We need the blade for the rotors of a heavy spraying drone that turn counter-clockwise seen from above. Two blades make a rotor, and 160,000 are needed a year.

Take the blade's pivot as datum. It's a 14 mm pin, parallel to the rotor axis and 58 mm from it. A bronze bush, 14 × 18 × 15 mm, belongs in the root. Washers of 44 mm bear on both faces, 15 mm apart. The tip may reach 787.5 mm from the rotor axis. For folding, the blade swings until its neck meets one of two 6.4 mm posts, 26.5 mm inboard of the pin and 19.5 mm to either side; that should happen at about 100° each way.

A blade lifts 109 N in hover at 1,500 rpm and 200 N at peak thrust; its speed can reach 2,200 rpm. It works in sun, rain and crop chemicals. The shop has no carbon-filled compound.

At this volume the blade is injection-moulded over its bush, in PA6-GF30, the stiff grade this shop can run. The mould parts along the leading and trailing edges.

About 0.31 kg lies outside the root, centred 0.37 m from the rotor axis, so at 2,200 rpm the pull is 0.31 × 0.37 × 230² = 6 kN. The neck therefore has only four narrow slots, and they run along the pull. Together with ring-shaped pockets in the 52 mm root they keep the walls thin enough to mould without voids. All are cored from below, under a 3 mm skin.

The neck is 38 mm wide where it meets the posts, which sets the swing at just over 100°. The chord peaks at 113 mm, which is 105 mm in plan, and the pitch falls from 22° there to 7° at the tip. The wing is 5 to 10 % thick and fullest near the nose against flutter. Its mass still centres at about 42 % of the chord, behind the lift at about 25 %. The margin above peak speed is small, so a spin test decides.

The part in CadQuery (millimetres):

```python
"""Counter-clockwise blade."""

import math
import cadquery as cq

DRAFT = 1  # deg, on the sides of the root and the neck


def polar(radius, degrees):
    return radius * math.cos(math.radians(degrees)), radius * math.sin(math.radians(degrees))


PIN_RADIUS = 58
PIN_D = 14
ROOT_D = 52
ROOT_THICK = 15
ROOT_BUSH = (PIN_D, 18, ROOT_THICK)
ROTOR_D = 1575
NECK_HALF, NECK_END = 19, 44
BLADE_EDGE = 0.8  # land at both edges
ROOT_POCKETS, ROOT_SPOKE, ROOT_SKIN, SLOT_WIDE = (14.6, 20.4), 2.6, 3, (2.4, 4)  # between two rings, under the washer
NECK_SLOTS = (((9.8, 12.2), (116, 16.4)), ((11, 4), (122, 6.5)), ((11, -4), (122, -3.9)), ((9.8, -12.2), (108, -14.2)))  # narrow, and along the pull
BLADE_STATIONS = ((NECK_END - 6, 18, -18, 0, 14.2), (62, 20, -21, 3, 12.8), (90, 26, -33, 10, 9.3), (125, 35, -56, 20, 6.8), (165, 39, -66, 22, 6.5),
                  (230, 38, -62, 19, 6.5), (320, 34, -55, 15, 6.5), (420, 29, -47, 12, 6.5), (520, 24, -39, 10, 6.2),
                  (610, 19, -32, 8.5, 5.2), (680, 14, -27, 7.5, 3.8), (ROTOR_D / 2 - PIN_RADIUS - 0.5, 3, -24, 7, 2.2))
NECK_FORM, WING_FORM, WING_FROM = (3.3, 0.7, 1.1), (2.9, 0.5, 1.3), 150  # the thickness along the chord: scale, and powers toward nose and tail


def link_outline(plane, a, da, b, db):
    """Two circles and their common tangents."""
    way = math.degrees(math.atan2(b[1] - a[1], b[0] - a[0]))
    turn = math.degrees(math.acos((da - db) / 2 / math.dist(a, b)))

    def on(centre, d, angle):
        u, v = polar(d / 2, way + angle)
        return centre[0] + u, centre[1] + v

    return (
        plane.moveTo(*on(a, da, turn))
        .threePointArc(on(a, da, 180), on(a, da, -turn))
        .lineTo(*on(b, db, -turn))
        .threePointArc(on(b, db, 0), on(b, db, turn))
        .close()
    )


def blade_section(x, lead, trail, pitch, thick):
    """An aerofoil, fullest near the nose, with a nearly flat underside, 5 to 10 % thick against flutter; the neck is a little fuller below, so that the pull runs through its middle."""
    peak, nose, tail = WING_FORM if x > WING_FROM else NECK_FORM
    chord, upper_share, land = lead - trail, min(0.9, max(0.4, 2.1 - 0.18 * thick)), BLADE_EDGE + 0.7 * max(thick - 6, 0)
    curves = []
    for side, share in ((1, upper_share), (-1, 1 - upper_share)):
        points = []
        for s in (0, 0.04, 0.13, 0.3, 0.5, 0.75, 1):
            y = lead - s * chord
            off = land / 2 + (thick - land) * share * peak * s ** nose * (1 - s) ** tail
            points.append(cq.Vector(x, y, y * math.tan(math.radians(pitch)) + side * off))
        curves.append(cq.Edge.makeSpline(points, parameters=[0, 0.06, 0.16, 0.32, 0.52, 0.76, 1]))
    upper, lower = curves
    return cq.Wire.assembleEdges([
        upper,
        cq.Edge.makeLine(upper.endPoint(), lower.endPoint()),
        lower,
        cq.Edge.makeLine(lower.startPoint(), upper.startPoint()),
    ])


def blade_blank():
    wing = cq.Solid.makeLoft([blade_section(*station) for station in BLADE_STATIONS])
    neck = (
        cq.Sketch()
        .push([(NECK_END / 2, 0)])
        .rect(NECK_END, 2 * NECK_HALF)
        .reset()
        .vertices()
        .fillet(3)
    )
    root = (
        cq.Workplane("XY")
        .circle(ROOT_D / 2)
        .extrude(ROOT_THICK / 2, taper=DRAFT)
        .union(cq.Workplane("XY").placeSketch(neck).extrude(ROOT_THICK / 2, taper=DRAFT))
        .mirror("XY", union=True)
    )
    return cq.Workplane(obj=wing).union(root)


def blade_cores(blank):
    """They rise from below to the skin, and keep the root's walls under 6.5 so that it moulds without voids."""
    (inner, outer), neck = ROOT_POCKETS, NECK_SLOTS[0][0][1]
    narrow, wide = SLOT_WIDE
    pockets = (
        cq.Sketch()
        .circle(outer)
        .circle(inner, mode="s")
        .parray(ROOT_D / 2, 112.5, 135, 4)
        .rect(ROOT_D, ROOT_SPOKE, mode="s")
        .reset()
        .push([(ROOT_D / 2, 0)])
        .rect(ROOT_D, 2 * neck, mode="s")
        .reset()
    )
    fins = cq.Workplane("XY", origin=(0, 0, -12)).placeSketch(pockets).extrude(24, taper=0.55)
    for start, end in NECK_SLOTS:
        plane = cq.Workplane("XY", origin=(0, 0, -12))
        fins = fins.union(link_outline(plane, start, narrow, end, wide).extrude(24, taper=0.55))
    return fins.intersect(blank.translate((0, 0, -ROOT_SKIN)))


def make_blade_ccw():
    """Turns counter-clockwise seen from above; the origin is the middle of the root, which is moulded over a bush."""
    blank = blade_blank()
    bush = cq.Workplane("XY").circle(ROOT_BUSH[1] / 2).extrude(ROOT_THICK, both=True)
    return blank.cut(blade_cores(blank)).cut(bush)


result = make_blade_ccw()
```
